Body of a flow meter's head, 3,000 a year, IP67, 70 °C. Datum: on the probe's axis, 145 mm above the pipe's; x right, y rear, z up.

- **Neck, from below:** 44 mm disc at z -54; 20.9 mm spigot with a 2 mm O-ring in a 17.8 mm groove at z -50; M20 x 1 from z -48.5 to -36.5. A 4 mm dog, 3 mm high, at radius 15.2 mm, rear, must stop the head after 165° each way.
- **Front cover:** male M76 x 1.5, O-ring for a 77 mm bore, face y -30.
- **Rear cover:** female M58 x 1.5, 59 mm seal bore, face y 53, centre z 3.
- **Glands:** three M20 x 1.5, 24 mm seats.
- **Boards:** 65 mm, M3 at (±17, ±22.5), y -12.4; 49 mm, M3 at (±19.5, 3), y 41.
- **Earth and lock screws:** two M4 for earth, one in the rear room and one outside. An M3 from below, at y -32.5, locks the front cover by its 84 mm rim. An M4 in the neck's disc, at radius 19 mm, presses on the body's end face to lock the swivel.

Six wires cross between two closed compartments. Flameproof lengths: threads 8 mm and 5 turns, resin 10 mm. Side load 200 N.

Two deep rooms, six screwed joints and many bosses in one body suit die casting at 3,000 a year. I choose aluminium A380, drawn along the barrel, with slides for the neck and the three entries. The cores of the two rooms have 1.2° of draft, and the machined end faces carry 0.6 mm of stock.

A 3 mm wall parts the rooms. On it stands a well 15 mm deep, which takes a bung and 12 mm of resin round the wires.

The front is bored 77 mm for the seal and threaded from 5 to 14 mm deep. The rear is an 18 mm spigot with the O-ring's groove at the root of its thread. Side entries are threaded 12 mm deep. A flat roof keeps 8.2 mm of thread, 5.4 turns, at the top one.

Round the neck's bore runs a track for the dog, crossed by one 3.7 mm rib at the front. Rib and dog meet 165° from the middle. Board posts are tied to the barrel by 3 mm ribs.

The model, in CadQuery:

```python
"""Housing."""

from math import atan2, degrees, radians, sqrt, tan
import cadquery as cq

PITCH = 1.5
NECK_D = 44
DISC_TOP = 91
NECK_M = 20
NECK_PITCH = 1
NECK_GAP = 0.6
SPIGOT_D = 21
POT_D = 12
POT_L = 12
BUNG_T = 3
GROOVE_H = 1.6
LEAD_IN, LEAD_IN_L = 1.4, 1.9  # 20 degrees, opening clear of the ring
HEAD_Z = 145
DRAFT, CORE_DRAFT, STOCK = 1, 1.2, 0.6
BARREL_D, FRONT_Y, BLOCK_FRONT, BLOCK_BACK = 83, -30, -1.5, 27
TAIL_D, TAIL_Y, TAIL_Z, REAR_Y = 63.5, 27.8, 3, 53
NECK_END = DISC_TOP + NECK_GAP - HEAD_Z
TRACK_IN, TRACK_OUT, TRACK_ROOF, STOP_RIB, NECK_SEAL_L, NECK_TAP_L = 25.4, 35.4, 82, 3.7, 6.5, 20.5
ENTRY_M, ENTRY_Y, ENTRY_Z, ENTRY_SEAT, ENTRY_SPOT = 20, 13, 28.5, 40.8, 24.5  # M20 x 1.5 to EN 60423
TOP_Y, TOP_SEAT = 40, 35.5
ENTRIES = [((ENTRY_SEAT, ENTRY_Y, ENTRY_Z), (1, 0, 0)), ((-ENTRY_SEAT, ENTRY_Y, ENTRY_Z), (-1, 0, 0)), ((0, TOP_Y, TOP_SEAT), (0, 0, 1))]
EJECTOR_D, EJECTOR_AT = 8, 35
EAR_X, EAR_W, EAR_FOOT = 29, 9, -46
LUG_W, LUG_Y, LUG_FOOT, LUG_CLEAR = 9, -36, -50, 85
ENTRY_CORE, ENTRY_L, ENTRY_DRILL_L, TOP_WALL = 18, 12, 15, 8.2
ROOM_D, WALL_FRONT, WALL_BACK, REAR_ROOM_D = 74, 21.5, 24.5, 52.5
DUCT_FRONT, DUCT_FOOT, POCKET_FOOT, FEED, FEED_D = -0.5, 17, 18.5, (9, -4), 7
WELL_L, WELL_WALL, WELL_DRAFT = BUNG_T + POT_L, 2.5, 2
DIMPLE_D, DIMPLE_X, DIMPLE_Y, DIMPLE_Z = 9, 33, 24, 19
FRONT_M, FRONT_SEAL_D, FRONT_SEAL_L, FRONT_THREAD_L = 76, 77, 5, 14
REAR_M, REAR_SEAL_D, LAND_D, LAND_L, REAR_SPIGOT_L = 58, 59, 58.8, 5, 18
POSTS = [(x, z) for x in (-17, 17) for z in (-22.5, 22.5)]
POST_D = 7
POST_RIB = 3
POST_Y = -12.4
REAR_POSTS, REAR_POST_Y = [(-19.5, TAIL_Z), (19.5, TAIL_Z)], 41
EARTH_IN, EARTH_OUT, EARTH_POST, EARTH_SPOT = (0, REAR_POST_Y, -16), (EAR_X - 0.5, 0, -40.5), 8.5, 10
TAP_L, TAP_DRILL_L, EARTH_TAP_L, EARTH_DRILL_L, NECK_BORE_L = 7.5, 9.5, 7, 8.5, 23
RELIEF_W = 3
LOCK_AT = 2.5


def lean(length, angle=DRAFT):
    return abs(length) * tan(radians(angle))


def turned(points, plane="XZ"):
    """Revolves an outline of (diameter, height) about the plane's upright axis."""
    outline = cq.Workplane(plane).polyline([(d / 2, h) for d, h in points]).close()
    return outline.revolve(360, (0, 0, 0), (0, 1, 0))


def drilled(at, along, d, depth, thread=None, thread_l=TAP_L):
    """A drilled hole with its point, and the thread in it, as a tool to cut with."""
    mouth = [(thread, 0), (thread, thread_l), (d, thread_l)] if thread else [(d, 0)]
    tool = turned([(0, 0), *mouth, (d, depth), (0, depth + 0.3 * d)])
    return tool.val().moved(cq.Plane(at, normal=along).location)


def across(y, z=0):
    """The plane across the barrel at y, facing the front."""
    return cq.Workplane("XZ", origin=(0, y, z))


def cone(at, way, r1, r2, length):
    """A cone that starts at a point with radius r1 and runs the given way."""
    return cq.Workplane(obj=cq.Solid.makeCone(r1, r2, length, cq.Vector(*at), cq.Vector(*way)))


def rounded(y, width, height, r, foot):
    """The outline of a rounded rectangle across the barrel, standing on z = foot."""
    return across(y).center(0, foot + height / 2).rect(width - 2 * r, height - 2 * r).offset2D(r)


def drafted(outline, length, draft=DRAFT):
    """Extrudes an outline across the barrel to the front, or to the rear if length is negative, with draft."""
    start = outline.val()
    end = start.offset2D(-lean(length, draft), "intersection")[0].translate(cq.Vector(0, -length, 0))
    return cq.Workplane(obj=cq.Solid.makeLoft([start, end]))


def posts(core, places, top, floor, centre_z=0, d=POST_D):
    """Takes screw posts out of a core, each tied to the barrel by a rib."""
    side = POST_RIB / 2
    root = sqrt((d / 2) ** 2 - side ** 2)
    for x, z in places:
        outline = (
            across(top)
            .transformed(rotate=(0, 0, degrees(atan2(z - centre_z, x))), offset=(x, z, 0))
            .moveTo(10, -side)
            .lineTo(10, side)
            .lineTo(root, side)
            .threePointArc((-d / 2, 0), (root, -side))
            .close()
        )
        core = core.cut(drafted(outline, top - floor, -CORE_DRAFT))
    return core


def front_core():
    """The electronics compartment, less the cable duct that crosses its top."""
    depth = WALL_FRONT - FRONT_Y + STOCK
    core = cone((0, FRONT_Y - STOCK, 0), (0, 1, 0), ROOM_D / 2, ROOM_D / 2 - lean(depth, CORE_DRAFT), depth)
    core = core.edges(">Y").fillet(1.5)
    duct = (
        cq.Workplane("YZ")
        .polyline([(DUCT_FRONT, ROOM_D), (DUCT_FRONT, DUCT_FOOT), (WALL_FRONT, DUCT_FOOT - 1), (WALL_FRONT, ROOM_D)])
        .close()
        .extrude(ROOM_D, both=True)
        .edges("|X").edges("<Y").edges("<Z")
        .fillet(10)
    )
    core = posts(core.cut(duct), POSTS, POST_Y, WALL_FRONT)
    # A well on the dividing wall takes the feedthrough's bung and resin.
    mouth = POT_D / 2 + lean(WELL_L, WELL_DRAFT)
    at, way = (FEED[0], WALL_FRONT, FEED[1]), (0, -1, 0)
    core = core.cut(cone(at, way, mouth + WELL_WALL + lean(WELL_L, WELL_DRAFT), mouth + WELL_WALL, WELL_L))
    return core.union(cone(at, way, POT_D / 2, mouth, WELL_L))


def rear_core():
    """The terminal compartment, and the pocket that leads from it to the cable duct."""
    end = REAR_Y + REAR_SPIGOT_L + STOCK
    floor = REAR_ROOM_D / 2 - lean(end - WALL_BACK, CORE_DRAFT)
    core = cone((0, end, TAIL_Z), (0, -1, 0), REAR_ROOM_D / 2, floor, end - WALL_BACK)
    core = core.edges("<Y").fillet(0.8)
    # The pocket's corners are rounded by 2.
    r, foot = floor - 1 - 2, POCKET_FOOT - TAIL_Z + 2
    half = sqrt(r ** 2 - foot ** 2)
    pocket = (
        across(WALL_BACK, TAIL_Z)
        .moveTo(-half, foot)
        .lineTo(half, foot)
        .threePointArc((0, r), (-half, foot))
        .close()
        .offset2D(2)
    )
    core = core.union(drafted(pocket, WALL_BACK - ENTRY_Y, CORE_DRAFT))
    # A flat roof gives the top entry its length of thread.
    roof = TOP_SEAT - TOP_WALL
    core = core.cut(
        cq.Workplane("YZ")
        .polyline([(ENTRY_Y, roof - lean(REAR_Y - ENTRY_Y)), (REAR_Y, roof), (REAR_Y + TOP_WALL, TOP_SEAT), (ENTRY_Y, TOP_SEAT)])
        .close()
        .extrude(ENTRY_M, both=True)
    )
    core = posts(core, REAR_POSTS, REAR_POST_Y, WALL_BACK, TAIL_Z)
    return posts(core, [EARTH_IN[::2]], EARTH_IN[1], WALL_BACK, TAIL_Z, EARTH_POST)


def neck_core():
    """The neck's bore, and round it the stop screw's track, which one rib crosses."""
    foot, end, top = NECK_END - 2, NECK_END - STOCK, NECK_END + NECK_BORE_L
    side = lean(top - end, WELL_DRAFT)
    track = turned([(TRACK_IN, end), (TRACK_OUT, end), (TRACK_OUT - 2 * side, top), (TRACK_IN + 2 * side, top)])
    track = track.cut(across(0).circle(TRACK_ROOF / 2).extrude(NECK_D / 2, both=True))  # it ends on the barrel's wall
    rib = (
        across(0)
        .polyline([(-STOP_RIB / 2, end), (STOP_RIB / 2, end), (STOP_RIB / 2 + side, top), (-STOP_RIB / 2 - side, top)])
        .close()
        .extrude(TRACK_OUT)
    )
    bore = turned([(0, foot), (TRACK_OUT + 0.1, foot), (TRACK_OUT, end), (SPIGOT_D - STOCK, end), (ENTRY_CORE + 0.4, NECK_END + NECK_SEAL_L),
                   (ENTRY_CORE - 0.6, top), (0, top)])
    return track.cut(rib).union(bore)


def side_cores():
    """The pins that core the three entries and the neck, by the way they draw."""
    def pin(at, way, d, length, draft=DRAFT):
        return cone(at, way, d / 2, d / 2 - lean(length, draft), length)
    return {"+X": pin((BARREL_D / 2, ENTRY_Y, ENTRY_Z), (-1, 0, 0), ENTRY_CORE, BARREL_D / 2),
            "-X": pin((-BARREL_D / 2, ENTRY_Y, ENTRY_Z), (1, 0, 0), ENTRY_CORE, BARREL_D / 2),
            "+Z": pin((0, TOP_Y, TOP_SEAT + 1), (0, 0, -1), ENTRY_CORE, 12, 2 * DRAFT),
            "-Z": neck_core()}


def housing_casting():
    cores = [front_core(), rear_core(), *side_cores().values()]
    mouth, shoulder, end = FRONT_Y - STOCK, REAR_Y + STOCK, REAR_Y + REAR_SPIGOT_L + STOCK
    # Entry block: square above, round below, drafted both ways from the parting at y = 0.
    r = BARREL_D / 2
    block = (
        across(0)
        .moveTo(-r, 0)
        .threePointArc((0, -r), (r, 0))
        .lineTo(r, r - 1)
        .tangentArcPoint((-1, 1))
        .lineTo(-r + 1, r)
        .tangentArcPoint((-1, -1))
        .close()
    )
    casting = drafted(block, -BLOCK_FRONT).union(drafted(block, -BLOCK_BACK))
    casting = casting.union(turned([(0, mouth), (BARREL_D - 1.5, mouth), (BARREL_D - 0.5, BLOCK_FRONT), (0, BLOCK_FRONT)], "XY"))
    # The barrel narrows to the tail, which ends in the rear cover's spigot.
    casting = casting.union(
        across(BLOCK_BACK)
        .circle(BARREL_D / 2 - 0.8)
        .workplane(offset=BLOCK_BACK - TAIL_Y)
        .center(0, TAIL_Z)
        .circle(TAIL_D / 2)
        .loft()
    )
    casting = casting.union(cone((0, shoulder, TAIL_Z), (0, -1, 0), TAIL_D / 2 - lean(shoulder - TAIL_Y), TAIL_D / 2, shoulder - TAIL_Y))
    casting = casting.union(cone((0, end, TAIL_Z), (0, -1, 0), REAR_M / 2 + STOCK, LAND_D / 2 + STOCK, end - shoulder))
    casting = casting.union(turned([(0, NECK_END - 3 * STOCK), (NECK_D, NECK_END - STOCK), (NECK_D, -NECK_D / 2), (0, -NECK_D / 2)]))
    # Ears beside the neck; the right one takes the earth screw.
    outline = rounded(0, 2 * EAR_X, 25, 3, EAR_FOOT)
    ears = drafted(outline, EAR_W / 2, 2).union(drafted(outline, -EAR_W / 2, 2))
    casting = casting.union(ears.faces("<Y or >Y").edges().fillet(1.5))
    # Lug for the front cover's lock screw.
    casting = casting.union(drafted(rounded(0, LUG_W, 12, 2, LUG_FOOT), -LUG_Y))
    casting = casting.cut(turned([(0, LUG_Y), (LUG_CLEAR + 0.6, LUG_Y), (LUG_CLEAR, mouth), (0, mouth)], "XY"))
    # Pad of the top entry.
    pad = rounded(BLOCK_BACK, ENTRY_SPOT + 2, 10, 1, TOP_SEAT + STOCK - 10)
    casting = casting.union(drafted(pad, BLOCK_BACK - REAR_Y + 0.2))
    casting = casting.cut(
        across(BLOCK_FRONT)
        .pushPoints([(-EJECTOR_AT, EJECTOR_AT), (EJECTOR_AT, EJECTOR_AT)])
        .circle(EJECTOR_D / 2)
        .extrude(0.3, both=True)
    )
    # Two dimples keep the block's rear corners from being thick.
    for x in (-DIMPLE_X, DIMPLE_X):
        casting = casting.cut(cone((x, DIMPLE_Y, DIMPLE_Z), (0, 1, 0), DIMPLE_D / 2, DIMPLE_D / 2 + 1, 6))
    for core in cores:
        casting = casting.cut(core)
    return casting


FRONT_MOUTH = [(FRONT_SEAL_D + LEAD_IN, 0), (FRONT_SEAL_D, LEAD_IN_L), (FRONT_SEAL_D, FRONT_SEAL_L), (FRONT_M, FRONT_SEAL_L)]
REAR_SPIGOT = [(REAR_M - 2, REAR_SPIGOT_L), (REAR_M, REAR_SPIGOT_L - 1), (REAR_M, LAND_L), (LAND_D, LAND_L), (LAND_D, 0)]
FRONT_LOCK = (0, FRONT_Y - LOCK_AT, LUG_FOOT)

housing = housing_casting()
relief = FRONT_THREAD_L + RELIEF_W
front = turned([(0, -STOCK), (LUG_CLEAR, -STOCK), (LUG_CLEAR, 0), *FRONT_MOUTH, (FRONT_M, FRONT_THREAD_L),
                (FRONT_M + 0.4, FRONT_THREAD_L), (FRONT_M + 0.4, relief), (0, relief)], "XY")
housing = housing.cut(front.translate((0, FRONT_Y, 0)))
root, far = REAR_SEAL_D - 2 * GROOVE_H, REAR_SPIGOT_L + 1
rear = turned([(0, far), (0, REAR_SPIGOT_L), *REAR_SPIGOT[:2], (REAR_M, LAND_L + RELIEF_W), (root, LAND_L + RELIEF_W),
               (root, LAND_L), *REAR_SPIGOT[3:], (BARREL_D, 0), (BARREL_D, far)], "XY")
housing = housing.cut(rear.translate((0, REAR_Y, TAIL_Z)))
neck = turned([(0, NECK_END - 1), (NECK_D + 1, NECK_END - 1), (NECK_D + 1, NECK_END), (SPIGOT_D + LEAD_IN, NECK_END),
               (SPIGOT_D, NECK_END + lean(LEAD_IN / 2, 60)), (SPIGOT_D, NECK_END + NECK_SEAL_L), (0, NECK_END + NECK_SEAL_L)])
housing = housing.cut(neck)
housing = housing.cut(drilled((0, 0, NECK_END), (0, 0, 1), NECK_M - NECK_PITCH, NECK_BORE_L, NECK_M, NECK_TAP_L))
for at, way in ENTRIES:
    housing = housing.cut(cq.Workplane(cq.Plane(at, normal=way)).circle(ENTRY_SPOT / 2).extrude(6))
    inward = tuple(-c for c in way)
    housing = housing.cut(drilled(at, inward, ENTRY_M - PITCH, ENTRY_DRILL_L, ENTRY_M, ENTRY_L))
for x, z in POSTS:
    housing = housing.cut(drilled((x, POST_Y, z), (0, 1, 0), 2.5, TAP_DRILL_L, 3))
for x, z in REAR_POSTS:
    housing = housing.cut(drilled((x, REAR_POST_Y, z), (0, -1, 0), 2.5, TAP_DRILL_L, 3))
housing = housing.cut(cq.Workplane(cq.Plane(EARTH_OUT, normal=(1, 0, 0))).circle(EARTH_SPOT / 2).extrude(1))
housing = housing.cut(drilled(EARTH_OUT, (-1, 0, 0), 3.3, EARTH_DRILL_L, 4, EARTH_TAP_L))
housing = housing.cut(drilled(EARTH_IN, (0, -1, 0), 3.3, TAP_DRILL_L, 4))
housing = housing.cut(drilled((FEED[0], WALL_BACK, FEED[1]), (0, -1, 0), FEED_D, WALL_BACK - WALL_FRONT + 1))
housing = housing.cut(drilled(FRONT_LOCK, (0, 0, 1), 2.5, TAP_DRILL_L, 3, TAP_L + 1))

result = housing
```
